This bracket fixes the foot of a wall-mounted switch box, 224 mm wide and up to 12 kg, with two M6 or 1/4 inch bolts 180 mm apart across, centred on the box. It lies between the wall and the box's flat steel back, behind a socket housing that hangs under the box: from the box's centre line and bottom edge, the housing spans 61 mm to the left and 109 to the right, down to 79 mm, and its barrel and cap go on from 42 left to 77 right, down to 133. The bolts are tightened from the front with the housing in place, a 200 N pull at the middle of the door's free edge puts about 100 N on the right-hand bolt, straight off the wall, and 3,000 are made a year, for indoors and outdoors.

With the bolts 90 mm either side of the centre, the left one falls beside the socket housing and the right one behind it. So they sit at different heights. The left hole is 15 mm below the box, with 29 mm between its centre and the housing. The right hole is 92 mm down, 13 mm below the housing's underside and 13 mm to the right of the cap, where a socket spanner still fits.

The plate follows this with a step: the left half ends 29 mm below the box, the right half 106 mm. It is flat 2 mm DC01, laser-cut, welded to the box over a 36 mm lap and powder coated with it. The holes are 8 mm, loose enough for either bolt.

The long half is the weak one. 100 N on a 92 mm arm bends its 102 x 2 mm section (68 mm³) to about 135 MPa, against 140 that DC01 can be counted on for. That is thin and should be tested.

The part in FreeCAD (millimetres):

```python
"""Lower bracket. The origin is the middle of the box's bottom edge; seen from the front, x runs to the left and y down. z = 0 is the face on the wall."""

import FreeCAD as App
import Part
from FreeCAD import Vector

PLATE = 2
LAP = 18
BRACKET_W, BRACKET_PITCH, BRACKET_OUT, BRACKET_DOWN, BRACKET_EDGE = 204, 90, 15, 92, 14

LOWER_BOLTS = [Vector(BRACKET_PITCH, BRACKET_OUT, 0), Vector(-BRACKET_PITCH, BRACKET_DOWN, 0)]

half, short, long = BRACKET_W / 2, BRACKET_OUT + BRACKET_EDGE, BRACKET_DOWN + BRACKET_EDGE

# a key reaches one bolt beside the receptacle housing and one below it
points = [(-half, -2 * LAP), (half, -2 * LAP), (half, short), (0, short), (0, long), (-half, long)]
outline = Part.makePolygon([Vector(x, y, 0) for x, y in points + points[:1]])
p = Part.Face(outline).extrude(Vector(0, 0, PLATE))

# rounded corners
p = p.makeFillet(5, [e for e in p.Edges if e.BoundBox.ZLength > PLATE / 2])

for place in LOWER_BOLTS:
    p = p.cut(Part.makeCylinder(8 / 2, 20, place + Vector(0, 0, -10)))

result = p
Part.show(result)
```
